An electronics box of about 12 kg with its contents rides on a bent shelf at a robot's elbow. It needs two supports between its floor and the shelf.

Measured out from the inside of the shelf's back wall, the shelf's floor is flat from 8 to 137 mm; the bends at either end have an inside radius of 8 mm. The box's own bottom edge is rounded to 4 mm. At each support the shelf has two 6.6 mm holes, at 22 and 118 mm, and the box's floor has M6 threads above them. From 135 mm on, the box's lid hangs 4 mm below the floor.

Expect 1.5 g sideways from the arm's motion. Quantity: 600 a year.

If the box stood straight on the shelf, its 4 mm edge would ride up on the shelf's 8 mm bend. The supports lift it by 8 mm, level with the top of the bend, and this also clears the hanging lid.

A length of 20 × 8 mm flat bar does that. I saw it from 6061 and drill two holes, with no milling, because nothing here needs a closer shape. At 120 mm long it stays on the flat part of the shelf and stops 5 mm short of the lid.

The holes are 6.6 mm and 96 mm apart, so the M6 screws pass through shelf and foot into the box. Each has 6.7 mm of metal beside it and 8.7 mm at the end. At 1.5 g the box pushes sideways with only 12 × 9.81 × 1.5 = 177 N.

The model, in CadQuery:

```python
"""Box foot. The origin is the middle of its underside, 70 mm out from the inside of the shelf's back wall; y runs along the foot, square to that wall."""

import cadquery as cq

SHELF_R = 8
BOX_FOOT_SIZE = (20, 120, SHELF_R)
BOX_FOOT_HOLES = [(0, -48), (0, 48)]
BOX_FOOT_HOLE_D = 6.6

foot = (
    cq.Workplane("XY")
    .box(*BOX_FOOT_SIZE, centered=(True, True, False))
    .faces(">Z")
    .workplane(origin=(0, 0, SHELF_R))
    .pushPoints(BOX_FOOT_HOLES)
    .hole(BOX_FOOT_HOLE_D)
)

result = foot
```
